A small brushed motor drives a model servo's gear train through this pinion. It must stay on the plain motor shaft for life, without slipping.

- Shaft: steel, 1.5 mm to h6, ending 2.1 mm above the gear deck. It turns at up to 18,000 rpm and gives 4.6 mN m at stall, in both directions.
- Mating wheel: nylon, 51 teeth, module 0.3, 20 degree pressure angle, shifted -0.4. Its axis is 9.2 mm away, which includes 0.05 mm for swelling. The teeth lie from 0.65 to 1.85 mm above the deck.
- Ratio: 5.1 to 1.
- Room: a pocket 4.8 mm across, from the deck to 2.5 mm above it.
- The shaft's rear end rests on the motor's closed rear boss, which can be supported during assembly.
- 200,000 a year.

A ratio of 5.1 against 51 teeth means 10 teeth. At module 0.3 these are tiny, so I shift them out by 0.4, which thickens the roots and brings the tips to 3.84 mm, inside the pocket.

The pinion is brass, turned from bar, reamed, and hobbed on that same bore so that the teeth run true at 18,000 rpm. At stall the tooth force is only 4.6 mN m / 1.5 mm = 3 N.

A press fit holds it, since there is no room for a screw or key. The bore is 1.48 mm, 0.02 mm under the shaft, and about 0.5 mm of brass remains under the tooth roots to grip. A bevel of 0.1 mm at the lower mouth starts it straight.

At 2 mm long, it overlaps the 1.2 mm wheel at both ends, so small height errors cost no tooth contact.

CAD program (build123d, mm):

```python
"""Motor pinion. Its lower end lies on z = 0, which is 0.1 mm above the gear deck."""

import functools
import math
from build123d import *

MESH_1 = (0.3, 10, 51, 0.05)
PRESSURE_ANGLE, SHIFT = 20, 0.4  # pinions are shifted out, wheels in
PINION_L = 2.0
PINION_PRESS = 0.02
PINION_LEAD_IN = 0.1
MOTOR_SHAFT_D = 1.5


def level(z):
    return Plane.XY.offset(z)


def disc(z, d, x=0.0, y=0.0):
    with BuildSketch(level(z)) as plan:
        with Locations((x, y)):
            Circle(d / 2)
    return plan.sketch


def tooth_plan(z, module, count, shift, backlash=0.0, start=0.0):
    """Involute teeth with round roots; the first tooth points to the angle start."""
    a, pitch = math.radians(PRESSURE_ANGLE), module * count / 2
    base, root = pitch * math.cos(a), pitch - module * (1.25 - shift)
    tip, foot = pitch + module * (1 + shift), max(base, root + 0.4 * module)
    involute = lambda t: math.tan(t) - t
    half = lambda r: math.degrees((math.pi / 2 + 2 * shift * math.tan(a) - backlash / module) / count + involute(a) - involute(math.acos(base / r)))
    point = lambda r, turn: Vector(r, 0).rotate(Axis.Z, turn)
    flank, step = (foot, 0.6 * foot + 0.4 * tip, tip), 360 / count
    arcs = []
    for turn in (start + k * step for k in range(count)):
        rising, falling = [point(r, turn - half(r)) for r in flank], [point(r, turn + half(r)) for r in flank[::-1]]
        arcs += [rising, (rising[-1], point(tip, turn), falling[0]), falling, (falling[-1], point(root, turn + step / 2), point(foot, turn + step - half(foot)))]
    with BuildSketch(level(z)) as plan:
        add(Face(Wire([Edge.make_three_point_arc(*arc) for arc in arcs])))
    return plan.sketch


@functools.cache
def make_motor_pinion():
    with BuildPart() as pinion:
        extrude(tooth_plan(0, MESH_1[0], MESH_1[1], SHIFT), amount=PINION_L)
        extrude(disc(0, MOTOR_SHAFT_D - PINION_PRESS), amount=PINION_L, mode=Mode.SUBTRACT)
        extrude(disc(0, MOTOR_SHAFT_D + 2 * PINION_LEAD_IN), amount=2 * PINION_LEAD_IN, taper=45, mode=Mode.SUBTRACT)
    return pinion.part


result = make_motor_pinion()
```
